We need the beam that carries a hanging laboratory arm out from a frame upright. Measure from the centre of its front end face.

- **Front:** a 30 x 30 mm foot, 5 mm thick, held by four M4x12 screws on a 21 mm square. The arm hangs 69 mm in front of this face.
- **Rear:** one M8 screw on the centreline, standing 12 to 14 mm out of the upright. The upright's face may lie 140 to 170 mm behind the front face.
- **Underside:** a 10 mm thick plate lies against it from 79 to 139 mm back. It is fixed on the centreline at 94 and 124 mm by M4x16 screws into slot nuts, 11.4 mm wide and 2.8 mm thick with a 5.8 mm neck.

Someone may pull the arm down with 50 N. The beam should stay near 200 g. Dry indoor use, 12 a year.

The foot and the slot nuts both point to 30 mm slotted profile, so I saw it from aluminium 6063-T6 stock. The slots have a 6.2 mm mouth and 12.4 mm of room inside, which lets the nuts slide to their places without any drilling in the side.

The length is 150 mm. The plate ends at 139 mm, and this leaves 11 mm before the upright.

At the front, the profile's four 3.3 mm ports are tapped M4, 11 mm deep; the screws enter 7 mm. At the rear, the 6.8 mm centre bore is tapped M8 for 16 mm, so a screw standing 14 mm proud does not bottom.

The pull gives 50 N x 219 mm = 11 N m at the upright. Over the 15 mm from screw to edge that is 730 N, well within an M8 screw. The piece weighs about 205 g.

CAD program (FreeCAD, mm):

```python
"""Rail."""

import FreeCAD as App
import Part
from FreeCAD import Vector

FOOT_SIZE = 30
FOOT_PITCH = 21
M4_D = 4
M4_CORE = 3.3
RAIL_L, RAIL_BORE, RAIL_TAP_DEPTH = 150, 6.8, 11
M8_D = 8
M8_DEPTH = 16
SLOT_W, SLOT_LIP, SLOT_ROOM, SLOT_SIDE, SLOT_FLOOR = 6.2, 2, 12.4, 3, 6.8  # slot 6, for M4 slot nuts
FOOT_HOLES = [(u * FOOT_PITCH / 2, v * FOOT_PITCH / 2) for u in (-1, 1) for v in (-1, 1)]


def rail_section():
    """Outline and holes of the 30 mm slotted profile."""
    half, mouth, room = FOOT_SIZE / 2, SLOT_W / 2, SLOT_ROOM / 2
    flank = [(half, mouth), (half - SLOT_LIP, mouth), (half - SLOT_LIP, room), (half - SLOT_LIP - SLOT_SIDE, room), (SLOT_FLOOR, mouth)]
    side = [(half, 1 - half), *[(x, -y) for x, y in flank], *reversed(flank), (half, half - 1)]
    outline = [(x * c - y * s, x * s + y * c) for c, s in ((1, 0), (0, 1), (-1, 0), (0, -1)) for x, y in side]
    return outline, [(0, 0, RAIL_BORE), *[(u, v, M4_CORE) for u, v in FOOT_HOLES]]


outline, holes = rail_section()
points = [Vector(0, u, v) for u, v in outline]
profile = Part.Face(Part.makePolygon(points + [points[0]]))
rail = profile.extrude(Vector(-RAIL_L, 0, 0))
for u, v, d in holes:
    rail = rail.cut(Part.makeCylinder(d / 2, RAIL_L, Vector(-RAIL_L, u, v), Vector(1, 0, 0)))
for u, v in FOOT_HOLES:
    rail = rail.cut(Part.makeCylinder(M4_D / 2, RAIL_TAP_DEPTH, Vector(-RAIL_TAP_DEPTH, u, v), Vector(1, 0, 0)))
rail = rail.cut(Part.makeCylinder(M8_D / 2, M8_DEPTH, Vector(-RAIL_L, 0, 0), Vector(1, 0, 0)))

result = rail.removeSplitter()
Part.show(result)
```
